When the forearm's roll axis runs past its limit, something must stop it before the leads inside are wrung off. This part is the link between the two sides.

Datum: the roll axis and the forearm's rear face. In that face is a curved pocket, 12.1 mm wide and 10 mm deep, on a 49.5 mm radius. At each end lies a polyurethane plug, 12 mm across, its centre 21.7° from the pocket's middle. The elbow's face turns 1 mm away. It has a groove 6.6 mm wide and 5 mm deep on a 51.5 mm radius, whose ends are the stops. The part must reach into that groove, press on the plugs, and stay in the pocket by itself. An overrun gives about 2 kN and squeezes a plug by about 4 mm. It is not greased, and lies outside the axis's shaft seal: the 1 mm gap is open all round, and only a throw-away fabric sleeve keeps off the mist of water-borne paint. 200 a year.

The part has to slide in a curved pocket and take 2 kN on a small tooth. It is milled from 42CrMo4 bar that is bought quenched and tempered, so nothing warps in later hardening, and then blackened and oiled, as blackening alone hardly keeps off rust.

The body is a curved bar with round ends, 11.8 mm wide on the pocket's own 49.5 mm radius, so it can slide as a plug gives way. Its end centres lie 8° from the middle. That leaves the plugs about 0.1 mm too little room, and they pinch it without rattle.

The body is 10.5 mm high and stands 0.5 mm out of the pocket. It is wider than the 6.6 mm groove, so the elbow's face keeps it in without a screw.

The tooth is a 6 mm round, 5 mm high, and enters the groove by 4.5 mm. Its root sees 2,000 N × 2.75 mm / 21.2 mm³ = 260 MPa, well within tempered steel.

The model, in CadQuery:

```python
"""Stop shoe of J4, the forearm's roll axis. Wider than the groove that its tooth runs in, so that the elbow's face keeps it in its pocket.

z = 0 is the pocket's floor, 10 mm inside the forearm's rear face, and +z points to the elbow; the roll axis stands at x = -49.5, y = 0.
"""

import math
import cadquery as cq

J4_STOP_RADIUS, J4_TOOTH = 51.5, (6, 5)  # across, high
SHOE_RADIUS, SHOE_SPAN, SHOE_HEIGHT, J4_PLUG = 49.5, 8, 10.5, (12, 10)  # span: degrees from its middle to the centre of each end
SHOE_WIDTH = J4_PLUG[0] - 0.2
TOOTH_AT = (J4_STOP_RADIUS - SHOE_RADIUS, 0, SHOE_HEIGHT)


def polar(radius, degrees):
    """A point about the roll axis."""
    a = math.radians(degrees)
    return radius * math.cos(a), radius * math.sin(a)


inner, outer = SHOE_RADIUS - SHOE_WIDTH / 2, SHOE_RADIUS + SHOE_WIDTH / 2

shoe = (
    cq.Workplane("XY", origin=(-SHOE_RADIUS, 0, 0))
    .moveTo(*polar(outer, -SHOE_SPAN))
    .threePointArc(polar(outer, 0), polar(outer, SHOE_SPAN))
    .tangentArcPoint(polar(inner, SHOE_SPAN), relative=False)
    .threePointArc(polar(inner, 0), polar(inner, -SHOE_SPAN))
    .tangentArcPoint(polar(outer, -SHOE_SPAN), relative=False)
    .close()
    .extrude(SHOE_HEIGHT)
)
tooth = cq.Workplane("XY", origin=TOOTH_AT).circle(J4_TOOTH[0] / 2).extrude(J4_TOOTH[1])

result = shoe.union(tooth)
```
